- Moving plate of a 10 mm focus axis; carries a microscope tube with camera, about 0.6 kg.
- Datum: drive line x = 0, rail seats y = 0 (y rearward), z up.
- Two crossed-roller rails behind, 75 long, backs at x ±17. M4 threads at x ±20.5, z -30, -5, 20.
- Drive nut bracket: face at y 4, M3 threads at (±10.5, -16.5).
- Two tube clamps in front, 14 high, from z -50 and from z 26, flat backs at y -9. M4 threads at x ±9, mid-height. Tube axis at y -46; both clamps must be in line.
- A 6 mm compression spring pushes down at x 0, y -1.5; its lower end is at z 21.
- A stop screw meets the underside at y -5, z -52.
- Jammed, the drive pushes with 200 N.
- 60 a year.

What counts here is that rails and tube are parallel, so I mill one aluminium block and cut the rail seats first. A 10 mm plate carries everything. A boss, 34 mm wide and 4 mm high, stands between the rails. Its sides are the shoulders for their backs, and its face meets the nut bracket.

Across the front run two slots, 1 mm deep and 14.05 mm high. The clamps key into them, so they can't tilt. Sideways the slots hold nothing: an M4 screw has 0.25 mm of play either way in its 4.5 mm hole, so the two bores can stand 0.5 mm out of line over 76 mm, which leans the tube by 0.4°. The fitter therefore pinches a straight bar of the tube's diameter, 35 mm, in both clamps, sets it parallel to the boss's sides with a dial gauge, and only then tightens the clamps' screws.

The clamps' screws come from behind, with heads sunk 5 mm. Those for rails and bracket come from the front, also sunk. The spring stands in a 6.5 mm bore, 21 mm deep from the top, which guides about half its length and keeps it from buckling. The underside ends at z -52 as a plain face for the stop screw.

The model, in CadQuery:

```python
"""Focus carriage."""

import cadquery as cq

Z_TRAVEL = 10
Z_BELOW = 0.5
MOTOR_FACE = -64
FLANGE_T = 5
COLLAR_L = 5.5
BEARING_CAP_T = 3
BRACKET_TOP = 12
BRACKET_SCREW = (10.5, 4.5)
BUFFER_T = 5
ROLLER_PITCH = 25
ROLLER_HOLE = 3.5
ROLLER_IN = 17
ROLLER_Z = -0.5
CARRIAGE_HALF, CARRIAGE_T, CARRIAGE_BOSS, CARRIAGE_ZS = 26, 10, 4, (-52, 42)
CLAMP_ZS = (-50, 26)
CLAMP_T = 14
CLAMP_KEY = 1
CLAMP_SCREW_X = 9
SPRING_D = 6
SPRING_FITTED = 40
SPRING_Y = 17.5
SPRING_SEAT = 2
CLEARANCE = {2: 2.4, 3: 3.4, 4: 4.5, 5: 5.5, 6: 6.6}
COUNTERBORE = {3: 6.5, 4: 8, 5: 9.5, 6: 11}
LEAD_IN = 0.3

HEAD_FACE = -COLLAR_L
BRACKET_HOME = HEAD_FACE + BEARING_CAP_T + BUFFER_T  # the bracket's back face when it meets the buffer
Z_BRACKET = BRACKET_HOME + Z_TRAVEL - Z_BELOW
ROLLER_MOVING_Z = ROLLER_Z - (Z_TRAVEL / 2 - Z_BELOW)
DRIVE_Y = CARRIAGE_BOSS + BRACKET_TOP
NUT_SCREW_Z = -(Z_BRACKET + BRACKET_SCREW[1])
SPRING_FOOT = (0, DRIVE_Y - SPRING_Y, -(MOTOR_FACE + FLANGE_T - SPRING_SEAT + SPRING_FITTED))

length = CARRIAGE_ZS[1] - CARRIAGE_ZS[0]
thick = CARRIAGE_T + CARRIAGE_BOSS
centered = (True, False, False)

carriage = (
    cq.Workplane("XY", origin=(0, -CARRIAGE_T, CARRIAGE_ZS[0]))
    .box(2 * CARRIAGE_HALF, CARRIAGE_T, length, centered=centered)
    .union(
        cq.Workplane("XY", origin=(0, 0, CARRIAGE_ZS[0]))
        .box(2 * ROLLER_IN, CARRIAGE_BOSS, length, centered=centered)
    )
)

for z in CLAMP_ZS:  # the tube clamps key into these
    carriage = carriage.cut(
        cq.Workplane("XY", origin=(0, -CARRIAGE_T, z))
        .box(2 * CARRIAGE_HALF, CLAMP_KEY, CLAMP_T + 0.05, centered=centered)
    )

carriage = (
    carriage
    # rail screws, from the front
    .copyWorkplane(cq.Workplane("XZ", origin=(0, -CARRIAGE_T, ROLLER_MOVING_Z)))
    .rarray(2 * (ROLLER_IN + ROLLER_HOLE), ROLLER_PITCH, 2, 3)
    .cboreHole(CLEARANCE[4], COUNTERBORE[4], 4.4)
    # nut bracket screws, from the front
    .copyWorkplane(cq.Workplane("XZ", origin=(0, -CARRIAGE_T, NUT_SCREW_Z)))
    .pushPoints([(-BRACKET_SCREW[0], 0), (BRACKET_SCREW[0], 0)])
    .cboreHole(CLEARANCE[3], COUNTERBORE[3], thick - 6)
    # clamp screws, from the back
    .copyWorkplane(cq.Workplane("ZX", origin=(0, CARRIAGE_BOSS, 0)))
    .pushPoints([(z + CLAMP_T / 2, x) for z in CLAMP_ZS for x in (-CLAMP_SCREW_X, CLAMP_SCREW_X)])
    .cboreHole(CLEARANCE[4], COUNTERBORE[4], 5)
    # spring pocket, from the top
    .copyWorkplane(cq.Workplane("XY", origin=(*SPRING_FOOT[:2], CARRIAGE_ZS[1])))
    .hole(SPRING_D + 0.5, CARRIAGE_ZS[1] - SPRING_FOOT[2])
    .faces(">Z")
    .edges("%CIRCLE")
    .chamfer(LEAD_IN)
)

result = carriage
```
